- Keeps the painted lower rim of a laptop's lid off the desk when the lid is fully open, 135° from shut. It is rubbed and knocked sideways, and must not come off.
- It sits on a rim of 0.8 mm aluminium sheet that stands almost upright, 5° off, for 0.5 mm below its edge; from there it bends in under the lid with an outer radius of 3.2 mm. Datum: the rim's top edge and outer face.
- The rim has a dovetail notch there, 1.1 mm deep, 2.1 mm wide at the top and 3.1 near the bottom.
- Inside the rim, another cover begins 1.95 mm from the outer face.
- Room above: up to the shut laptop's deck level, 1.0 mm above the rim's edge.
- Outside, it may stand up to 2 mm proud.
- Two a lid, so 400,000 a year.

Something that meets a desk and grips a thin edge wants to be rubber. I use EPDM, compression moulded.

The foot sits astride the rim: 5 mm wide, 2.5 high and 2.7 from front to back. Its outer leg stands 1 mm proud, so rubber meets the desk before paint does. It rises 0.8 mm above the rim, which is 0.2 mm short of the deck's level. The inner leg ends 1.7 mm from the rim's outer face, 0.25 mm short of the neighbouring cover.

Between the legs a neck fills the dovetail notch. It is wider at the bottom than the notch's mouth, so the foot has to be squeezed in and can't simply lift out; adhesive does the rest. The inner leg goes no deeper than the notch.

The outer edges are rounded 0.6 mm so that they don't catch or tear. The rubber is soft enough to strip off the mould's dovetail.

CAD program (FreeCAD, mm):

```python
"""Foot. It sits astride the rim, and its neck fills the dovetail.

y = 0 is the rim's outer face, and +Y points into the lid. z = 0 is the lid's back, so the rim's top edge is at z = 4.5.
"""

import FreeCAD as App
import Part
from FreeCAD import Vector
from math import cos, radians, sin, tan

RIM = 4.5
SHEET = 0.8
SWEEP_R, SWEEP_ANGLE, EDGE_R, WALL_ANGLE = 15, 25, 3.2, 85  # the back's profile
FOOT, FOOT_PROUD, FOOT_Z, FOOT_R = (5, 2.7, 2.5), 1, 2.8, 0.6
DOVETAIL = [(-1, RIM + 0.1, 0), (-1.8, 3.4, 0.3), (1.8, 3.4, 0.3), (1, RIM + 0.1, 0)]  # keys a foot into the rim; x, z, radius


def make_back_cover():
    """The cover's side wall along the foot, with the dovetail cut out of it."""
    bend, wall = radians(SWEEP_ANGLE), radians(WALL_ANGLE)
    # centre of the tight bend between the back and the wall
    center_z = SWEEP_R - (SWEEP_R - EDGE_R) * cos(bend)
    rise = center_z - EDGE_R * cos(wall)
    center_y = EDGE_R * sin(wall) + (RIM - rise) / tan(wall)

    def on_bend(radius, angle):
        return Vector(-FOOT[0], center_y - radius * sin(angle), center_z - radius * cos(angle))

    middle = (bend + wall) / 2
    inner_r = EDGE_R - SHEET
    outer_top = Vector(-FOOT[0], 0, RIM)
    inner_top = Vector(-FOOT[0], SHEET / sin(wall), RIM)
    profile = [
        Part.LineSegment(outer_top, on_bend(EDGE_R, wall)),
        Part.Arc(on_bend(EDGE_R, wall), on_bend(EDGE_R, middle), on_bend(EDGE_R, bend)),
        Part.LineSegment(on_bend(EDGE_R, bend), on_bend(inner_r, bend)),
        Part.Arc(on_bend(inner_r, bend), on_bend(inner_r, middle), on_bend(inner_r, wall)),
        Part.LineSegment(on_bend(inner_r, wall), inner_top),
        Part.LineSegment(inner_top, outer_top),
    ]
    wire = Part.Wire([curve.toShape() for curve in profile])
    cover = Part.Face(wire).extrude(Vector(2 * FOOT[0], 0, 0))

    points = [Vector(x, -FOOT[1], z) for x, z, _ in DOVETAIL]
    dovetail = Part.Face(Part.makePolygon(points + points[:1])).extrude(Vector(0, 2 * FOOT[1], 0))
    lower_edges = [
        e for e in dovetail.Edges
        if e.BoundBox.YLength > FOOT[1] and e.CenterOfMass.z < RIM
    ]
    dovetail = dovetail.makeFillet(DOVETAIL[1][2], lower_edges)
    return cover.cut(dovetail)


foot = Part.makeBox(*FOOT, Vector(-FOOT[0] / 2, -FOOT_PROUD, FOOT_Z))
# every edge that touches the front face
foot = foot.makeFillet(FOOT_R, [e for e in foot.Edges if e.BoundBox.YMin < 0])
foot = foot.cut(make_back_cover())
foot = foot.cut(Part.makeBox(FOOT[0], FOOT[1], DOVETAIL[1][1], Vector(-FOOT[0] / 2, SHEET, 0)))

result = foot.removeSplitter()
Part.show(result)
```
